Two things need holding inside a gear housing: the outer rings of a 58 mm bearing pair, pushed rearward with 450 N, and the front bearing of a countershaft, loaded with 220 N. Datum: main axis and rear face of the bearing pair, x right, y up, seen from the front. The rings stand 0.02 proud of the housing floor, which has four M4 at 45° and two 4 mm dowels at 90° and 270°, all on a 66 circle. Inside the rings turns a nut, 49 in diameter and 5.5 long. The countershaft lies at (−34.66, −4.87); its 13 × 5 bearing has a 6 bore and ends 7 behind the datum. A gear turns 8 behind the datum; the countershaft's own teeth, 16.1 in diameter, begin 7.5 behind it. The gear centres must hold after reassembly. We build 1,000 units a year.

Combining both jobs in one plate fixes the gear centres directly to the dowels. It is milled from 6061-T6, with the small bearing's seat and the dowel holes cut in one set-up.

The plate is 7 mm thick, which leaves 1 mm to the gear and 0.5 mm to the countershaft's teeth, which turn behind the eye. Its ring is 74 mm outside and 55 inside: that gives a 1.5 mm land on the bearing's outer ring and clears the nut by 3 mm. A 19 mm eye holds the countershaft bearing with a 3 mm wall, and still passes the nut with 1 mm to spare.

The bearing seat is 5 mm deep from the rear. The 2 mm web in front of it has a 10.5 mm hole, so it stops the outer ring and stays off the shaft. The M4 holes have 0.5 mm play; location comes from the two dowel holes, which have 0.02.

The part in build123d (millimetres):

```python
"""Bearing retainer."""

import math
from build123d import *

CLEAR = {2.5: 2.9, 3: 3.4, 4: 4.5, 6: 6.6}
EDGE, LEAD = 0.5, 0.3  # lead-in of the bearing seat; of the dowel holes
PIN_PLAY = 0.02
ROOM_R = 5.5
DOWEL_D = 4
OUTER_SPACER_BORE = 55
RETAINER_D = 74
RETAINER_T = 7
RETAINER_CIRCLE = 66
RETAINER_EYE_D = 19
RETAINER_EYE_HOLE = 10.5
MOTOR_Y = 30
MOTOR_TEETH, COUNTER_TEETH, PINION_TEETH, OUTPUT_TEETH = 16, 28, 20, 80
BELT_PITCH = 3
BELT_L = 165
MODULE = 0.7


def polar(r, angle):
    return r * math.cos(math.radians(angle)), r * math.sin(math.radians(angle))


def pitch_r(teeth):
    return BELT_PITCH * teeth / math.tau


def belt_centres():
    """The centre distance at which the stock belt is taut."""
    step, c = pitch_r(COUNTER_TEETH) - pitch_r(MOTOR_TEETH), BELT_L / 4
    for _ in range(40):
        slant = math.asin(step / c)
        c = (BELT_L - BELT_PITCH * (MOTOR_TEETH + COUNTER_TEETH) / 2 - 2 * slant * step) / (2 * math.cos(slant))
    return c


BELT_C, GEAR_C = belt_centres(), MODULE * (PINION_TEETH + OUTPUT_TEETH) / 2
COUNTER_Y = (MOTOR_Y**2 + GEAR_C**2 - BELT_C**2) / (2 * MOTOR_Y)
COUNTER_AT = (-math.sqrt(GEAR_C**2 - COUNTER_Y**2), COUNTER_Y)
SMALL = (6, 13, 5)  # the countershaft's front bearing, 686: bore, outside, width
DOWN = (Align.CENTER, Align.CENTER, Align.MAX)


def circle_of(d, count, start=0):
    return [polar(d / 2, start + 360 * k / count) for k in range(count)]


RETAINER_SCREWS, RETAINER_DOWELS = circle_of(RETAINER_CIRCLE, 4, 45), circle_of(RETAINER_CIRCLE, 2, 90)


def from_front(z, places):
    return [Pos(x, y, z) for x, y in places]


def from_rear(z, places):
    return [Pos(x, y, z) * Rot(180, 0, 0) for x, y in places]


def bore(places, d, depth, lead=0.0):
    """Flat-bottomed holes, from each place along its -Z, with a lead-in."""
    with Locations(*places):
        Cylinder(d / 2, depth, align=DOWN, mode=Mode.SUBTRACT)
        if lead:
            Cone(d / 2, d / 2 + lead, lead, align=DOWN, mode=Mode.SUBTRACT)


def cut(sketch, z, depth):
    """Cuts a sketch from the level z, forward (+) or back (-)."""
    extrude(Pos(0, 0, z) * sketch, amount=abs(depth), dir=(0, 0, math.copysign(1, depth)), mode=Mode.SUBTRACT)


def retainer_outline():
    """A ring with an eye for the countershaft's front bearing."""
    with BuildSketch(mode=Mode.PRIVATE) as s:
        Circle(RETAINER_D / 2 + ROOM_R)
        with Locations(COUNTER_AT):
            Circle(RETAINER_EYE_D / 2 + ROOM_R)
        offset(amount=-ROOM_R)
    return s.sketch


def retainer_bore():
    with BuildSketch(mode=Mode.PRIVATE) as s:
        Circle(OUTER_SPACER_BORE / 2 - ROOM_R)
        with Locations(COUNTER_AT):
            Circle(RETAINER_EYE_D / 2 + ROOM_R, mode=Mode.SUBTRACT)
        offset(amount=ROOM_R)
    return s.sketch


with BuildPart() as p:
    extrude(retainer_outline(), amount=-RETAINER_T)
    cut(retainer_bore(), 0, -RETAINER_T)
    bore(from_front(0, RETAINER_SCREWS), CLEAR[4], RETAINER_T)
    bore(from_front(0, RETAINER_DOWELS), DOWEL_D + PIN_PLAY, RETAINER_T, LEAD)
    bore(from_rear(-RETAINER_T, [COUNTER_AT]), SMALL[1], SMALL[2], EDGE)
    bore(from_front(0, [COUNTER_AT]), RETAINER_EYE_HOLE, RETAINER_T)

result = p.part
```
